We need the coupling between an electric motor and the gear pump below it, in an oil lubrication unit. Measure downwards from the motor's flange face.

The motor's shaft is 9 mm across and ends at 20 mm. Its key is 3 mm wide, stands 1.2 mm out of the shaft and runs from 4 to 18 mm. The pump's shaft is 7 mm across and ends in a flat tang 2.75 mm thick, from 24.5 to 31.5 mm. The pump is pushed up from below, after the coupling is on.

The two axes may lie 0.12 mm apart. No thrust may reach the gears, and the coupling must not slip down the shaft. The motor gives 0.64 N m at 1,340 rpm. The space is a 30 mm bore, free from 2.5 to 36 mm and partly filled with oil. We build 1,500 units a year, with one coupling in each.

The motor's end needs a firm seat and the pump's end a loose one. I turn the hub from C45 bar, 18 mm across and 26 mm long.

The 9 mm bore is 16 mm deep. The shaft bottoms in it, which fixes the height, and an M4 set screw opposite the key holds the hub there. Because the bore is blind, the keyway runs out into a 4 mm cross hole. About 3 mm of wall remains over the keyway.

Below, a 3 mm slot takes the tang with 0.25 mm of play, enough for the 0.12 mm offset. The slot is 6.5 mm deep and leaves 1 mm above the tang, so no thrust passes. Its edges are chamfered 0.6 mm to lead the tang in.

With the axes in line, the tang bears on two edges about 6.4 mm apart: 0.64 N m / 0.0064 m = 100 N each. With the axes 0.12 mm apart, one edge at times carries it all, 3.2 mm from the axis: 0.64 N m / 0.0032 m = 200 N, which also pushes the pump's shaft sideways. For that edge contact I prefer C45 to softer mild steel.

The model, in build123d:

```python
"""Coupling. Here z runs upwards from its lower face, which lies 30 mm below the motor's flange face."""

from build123d import *

M4 = (4, 0.7)
SHAFT_D = 9
KEY_W = 3
COUPLING_D = 18
COUPLING_L = 26
DRIVE_SLOT_W = 3
DRIVE_SLOT_H = 6.5
KEYWAY_TOP = 5.9
SET_SCREW_Z = 19
COUPLING_BORE_L, CHIP_HOLE, CHIP_HOLE_Z, EDGE, SLOT_LEAD = 16, 4, 13, 0.5, 0.6  # the shaft bottoms in the bore
UP, CUT = (Align.CENTER, Align.CENTER, Align.MIN), Mode.SUBTRACT


def rod(d, z0, z1, mode=Mode.ADD):
    with Locations((0, 0, z0)):
        Cylinder(d / 2, z1 - z0, align=UP, mode=mode)


def facing(at, way):
    return Plane(at, z_dir=way).location


with BuildPart() as coupling:
    rod(COUPLING_D, 0, COUPLING_L)
    chamfer(coupling.edges().filter_by(GeomType.CIRCLE), EDGE)
    rod(SHAFT_D, COUPLING_L - COUPLING_BORE_L, COUPLING_L, CUT)
    Box(DRIVE_SLOT_W, COUPLING_D, DRIVE_SLOT_H, align=UP, mode=CUT)
    with BuildSketch(Plane.XZ):  # lead-in for the tang
        RegularPolygon(DRIVE_SLOT_W / 2 + SLOT_LEAD, 4)
    extrude(amount=COUPLING_D / 2, both=True, mode=CUT)
    with Locations((0, 0, CHIP_HOLE_Z)):
        Box(KEYWAY_TOP, KEY_W, COUPLING_L, align=(Align.MIN, Align.CENTER, Align.MIN), mode=CUT)
    with Locations(facing((COUPLING_D / 2, 0, CHIP_HOLE_Z), (1, 0, 0))):  # the keyway is slotted blind, and runs out here
        Hole(CHIP_HOLE / 2, COUPLING_D / 2)
    with Locations(facing((-COUPLING_D / 2, 0, SET_SCREW_Z), (-1, 0, 0))):
        Hole(M4[0] / 2, COUPLING_D / 2)

result = coupling.part
```
